A drive motor on a robot's chassis wall can slide 6 mm in slots to tighten its chain. This part sets the motor's position and holds it there.

- The motor's round nose, 70 mm across, stands 20 mm out of the wall.
- The wall has two M6 threads, 30 mm apart. The line through them lies 46 mm from the motor's axis when the motor is nearest, and square to its travel.
- The motor must be pushed away from the threads through the whole 6 mm, finely and with ordinary tools.
- If the motor's own screws slip, the chain pulls it against this part with 3.7 kN.
- The chain runs 39 mm above the wall.
- Exposed to mud and water.
- 100 are made a year.

Fine adjustment under load calls for a screw, so the part is a small block that holds one. It is sawn from 6061 flat bar, 16 × 44 × 20 mm, and drilled in a jig. No face needs milling.

The M8 jack screw runs through the 16 mm width, two diameters of thread, which suits aluminium. Its axis is 12 mm above the wall, so it meets the motor's 20 mm nose well below the edge. At the motor's nearest position the block clears the nose by 3 mm.

Two M6 screws, 15 mm either side of the jack screw, hold the block down. In the worst case they share 3.7 kN in shear, 1.8 kN each. The push also tries to tip the block: 3.7 kN × 12 mm over a half width of 8 mm is 5.5 kN, or 2.8 kN of pull on each screw. Block and screw heads together stand 26 mm high, clear of the chain.

CAD program (build123d, mm):

```python
"""Jack block. Its screw pushes the track motor back along the slots, which tightens the chain"""

from build123d import *

CLEAR = {3: 3.4, 4: 4.5, 5: 5.5, 6: 6.6, 8: 9, 10: 11, 12: 13.5}
CUT = Mode.SUBTRACT
UNDER = (Align.CENTER, Align.CENTER, Align.MAX)


def at(point, normal, x=None):
    return Plane(origin=point, x_dir=x, z_dir=normal).location


def up(z, points=((0, 0),)):
    return [Pos(x, y, z) for x, y in points]


JACK_BOLTS = [(0, -15), (0, 15)]
JACK_T = 20


def block(w, h, z0, z1, r=0, centre=(0, 0), mode=Mode.ADD):
    with BuildSketch(Plane(origin=(*centre, z0))) as outline:
        RectangleRounded(w, h, r) if r else Rectangle(w, h)
    extrude(outline.sketch, z1 - z0, mode=mode)


def drill(places, d, depth):
    with Locations(*places):
        Cylinder(d / 2, depth, align=UNDER, mode=CUT)


def clear(places, d, depth):
    drill(places, CLEAR[d], depth)


JACK_SCREW = at((8, 0, JACK_T / 2 + 2), (1, 0, 0))

with BuildPart() as p:
    block(16, 44, 0, JACK_T)
    clear(up(JACK_T, JACK_BOLTS), 6, JACK_T)
    drill([JACK_SCREW], 8, 16)

result = p.part
```
